- The front and right-hand border of a spill pan that carries two 4 l solvent bottles in a laboratory machine.
- Datum: the pan's outer front left corner, at the underside of its floor. x runs right, y back.
- The floor is 2 mm sheet and ends 2 mm inside the pan's open border. This border runs from the left wall's inner face (2, 0) to (17, 0), slants to (398.5, 336), and goes straight back to the rear wall's inner face (398.5, 448.5). A robot works in front of the slant, so nothing may project beyond this line.
- The left and rear walls stand 25 mm high.
- Bottles: 180 mm across, 55 N each, foot rounded 12 mm. They must not slide off.
- A leak must stay in while a 12 mm drain empties the pan.
- 25 needed a year.

A joint in the border would be one more place to leak, so the whole rim is one strip of 2 mm DC01, laser-cut and bent twice, by 41° and 49°. It has the floor's thickness, which makes the seal weld between them even.

The strip stands round the floor's edge, its outer face on the given line. It is 25 mm high, level with the walls, and so rises 23 mm above the floor. That is well above the 12 mm rounding of a bottle's foot, so a sliding bottle meets an upright face and does not climb.

Between the bottles the pan holds about 62,000 mm² × 23 mm = 1.4 l. That is enough for a leak but not for a bottle that bursts, and the drain must stay open. The upright strip also stiffens the slanting edge, which no wall holds. Powder coating follows once the pan is welded.

The model, in FreeCAD:

```python
"""Shelf rim, in the machine's coordinates: the pan's datum lies at (41.5, 638, 1199)."""

import math
import FreeCAD as App
import Part
from FreeCAD import Vector

DEPTH = 1090
SHEET = 1.5
THICK_SHEET = 2
TUBE = 40
LEFT_X = SHEET + TUBE / 2
INNER_LEFT = LEFT_X + TUBE / 2
SHELF_Z, SHELF_LIP, SHELF_EDGE = 1224, 25, ((44, 625), (440, 974))
SHELF_FRONT = 638


def rounded_path(points):
    """The closed wire of lines and arcs through corners, each a point and its radius."""
    runs = []
    for k, (corner, radius) in enumerate(points):
        if radius:
            back = (points[k - 1][0] - corner).normalize()
            on = (points[(k + 1) % len(points)][0] - corner).normalize()
            half = back.getAngle(on) / 2
            reach = radius / math.tan(half)
            middle = corner + (back + on).normalize() * (radius / math.sin(half) - radius)
            runs.append((corner + back * reach, middle, corner + on * reach))
        else:
            runs.append((corner,))
    edges = []
    for run, following in zip(runs, runs[1:] + runs[:1]):
        if len(run) == 3:
            edges.append(Part.Arc(*run).toShape())
        edges.append(Part.makeLine(run[-1], following[0]))
    return Part.Wire(edges)


def strip(line, low, high, thick):
    """Bent sheet: the outer face follows the line, which bends to the left, and the metal lies to its left."""
    points = [Vector(x, y, low) for x, y in line]
    ways = [(b - a).normalize() for a, b in zip(points, points[1:])]
    near, far = [], []
    for k, point in enumerate(points):
        before, after = ways[max(k - 1, 0)], ways[min(k, len(ways) - 1)]
        shifted = point + Vector(-before.y - after.y, before.x + after.x, 0) * (thick / (1 + before.dot(after)))
        inside = thick if 0 < k < len(points) - 1 else 0
        near.append((point, inside and inside + thick))
        far.append((shifted, inside))
    return Part.Face(rounded_path(near + far[::-1])).extrude(Vector(0, 0, high - low))


SHELF_ANGLE = math.degrees(math.atan2(SHELF_EDGE[1][1] - SHELF_EDGE[0][1], SHELF_EDGE[1][0] - SHELF_EDGE[0][0]))
SHELF_LOW, SHELF_RIGHT, SHELF_REAR = SHELF_Z - SHELF_LIP, SHELF_EDGE[1][0], DEPTH - SHEET
SHELF_KNEE = SHELF_EDGE[0][0] + (SHELF_FRONT - SHELF_EDGE[0][1]) / math.tan(math.radians(SHELF_ANGLE))

rim = strip([(INNER_LEFT + THICK_SHEET, SHELF_FRONT), (SHELF_KNEE, SHELF_FRONT), SHELF_EDGE[1], (SHELF_RIGHT, SHELF_REAR - THICK_SHEET)], SHELF_LOW, SHELF_Z, THICK_SHEET)

result = rim
Part.show(result)
```
